- The bearing of a tilt joint on a crane-hung glass lifter.
- It sits in a 25 mm thick steel tongue whose end is rounded at 38 mm radius about the pin's axis. The tongue's hole is reamed to suit this part.
- Inside it turns a steel pin of 34.92 mm, greased through a hole in the pin.
- Steel cheeks stand 1 mm off each face of the tongue.
- Load: up to 46 kN across the axis.
- Motion: 109° back and forth at about 3°/s, some tens of times a day, outdoors.
- It must be replaceable. 40 are needed a year.

Slow swinging under high load suits greased phosphor bronze. Over the tongue's full 25 mm the pressure is 46,000 / (35 × 25) = 53 MPa. The bush ends flush, which keeps the 1 mm gaps to the cheeks.

A 3 mm wall puts the tongue's hole at 41 mm and leaves 17.5 mm of steel round it. The outside is 41.06 mm, so the bush presses in and can be pressed out again. Pressing closes the bore by about as much, so it is turned to 35.06 mm and ends near 35.00, with 0.08 mm of play on the pin.

One end tapers by 0.5 mm over its last millimetre to start the bush straight, and its bore has a 0.5 mm chamfer there. Hollow bronze bar wastes little, and everything is turned in one chucking, so bore and outside run true.

CAD program (FreeCAD, mm):

```python
"""Pivot bush."""

import FreeCAD as App
import Part
from FreeCAD import Vector

PIVOT_D = 35
TONGUE_T = 25
BUSH_OD = 41
BUSH_PRESS = 0.06


def turned(profile):
    """Revolves a profile of (radius, z) about Z."""
    points = [Vector(r, 0, z) for r, z in profile]
    half = Part.Face(Part.makePolygon(points + points[:1]))
    return half.revolve(Vector(0, 0, 0), Vector(0, 0, 1), 360)


inner, outer = (PIVOT_D + BUSH_PRESS) / 2, (BUSH_OD + BUSH_PRESS) / 2
bush = turned([(inner, 0), (outer, 0), (outer, TONGUE_T - 1), (outer - 0.5, TONGUE_T), (inner + 0.5, TONGUE_T), (inner, TONGUE_T - 0.5)])

result = bush
Part.show(result)
```
